- Keeps splashes (IP54) out of a robot joint, between its metal housing and a plastic cap.
- It lies in a flat seam, tilted 25° from square to the joint's axis, so the outline there is an ellipse. All sizes are in that plane, from the ellipse's centre.
- Housing rim: its inner edge is about 101.6 x 92.1.
- Cap: a skirt surrounds the gasket, 106.7 x 96.7 inside, and ends 0.4 above the rim. Behind it a ledge, about 1.5 wide, stops 2.0 above the rim.
- Four thin ribs of the cap pass the gasket on the inside and centre the cap in the housing. They leave about 2.8 between themselves and the skirt.
- The cap is held by three M2.5 screws that take only 0.1 Nm, and it must not bend.
- It is opened for repairs and closed again.
- 10 to 40 °C, wet wiping; 1,200 a year.

The screws are weak and the cap is thin, so the seal must close under little force. Soft closed-cell foam does that, and unlike open foam it doesn't soak up water.

It is 3 thick and is squeezed to 2. That third takes up unevenness in a painted rim and a moulded cap.

The outline is an ellipse of 106.3 x 96.5, which drops into the skirt with 0.1 to 0.2 a side and so places itself. The band is 3 wide. It covers the rim behind the skirt and overhangs inwards by about 0.8 at the flanks. The cap's ledge squeezes the outer 1.4 or so of it at the flanks. The skirt and ledge follow the joint's axis and so lean across the seam, which makes that 1.0 at the rim's highest point and 1.7 at its lowest. Even 1.0 is well over the play of 0.2, so a small shift doesn't open a path. The four ribs pinch the soft band by about 0.2, which keeps it in the cap while that is turned over and fitted.

A flat ring without holes is cut from sheet on a steel-rule die, a cheap tool for 1,200 a year. The fitter can replace it whenever the cap is off.

The part in CadQuery (millimetres):

```python
"""Large gasket. Seals a cap"""

import math
import cadquery as cq


class Size:
    """One size of joint. Its housing's z runs from the output to the cap, and x out through the side port."""

    def __init__(self, r, seam, slant):
        self.r = r  # barrel
        self.seam = seam  # height of the cap's seam on the axis
        self.slant = slant  # of that seam


LARGE = Size(r=50, seam=38, slant=25)
BARREL_TAPER = 1.2
TAPER_FROM = 2
GASKET, GASKET_GAP, GASKET_WIDTH, CAP_SKIRT = 3, 2, 3, 0.9  # foam, squeezed by a third behind the cap's skirt


def tan(angle):
    return math.tan(math.radians(angle))


def barrel_r(j, z):
    return j.r - tan(BARREL_TAPER) * max(z - TAPER_FROM, 0)


def gasket_outline(j):
    """Centre and half axes of the gasket: the ellipse in which the seam cuts the inside of the cap's skirt, less 0.2 and 0.1 of play.
    The origin is at the joint's axis, 0.05 from the ellipse's centre."""
    r, lean = barrel_r(j, j.seam) - CAP_SKIRT, tan(BARREL_TAPER) * tan(j.slant)
    high, low = (r / (1 + way * lean) / math.cos(math.radians(j.slant)) for way in (1, -1))
    return (high - low + GASKET_GAP * tan(j.slant)) / 2, (high + low) / 2 - 0.2, r - 0.1


j = LARGE

centre, long, short = gasket_outline(j)
gasket = (
    cq.Workplane("XY")
    .moveTo(centre, 0)
    .ellipse(long, short)
    .moveTo(centre, 0)
    .ellipse(long - GASKET_WIDTH, short - GASKET_WIDTH)
    .extrude(GASKET)
)

result = gasket
```
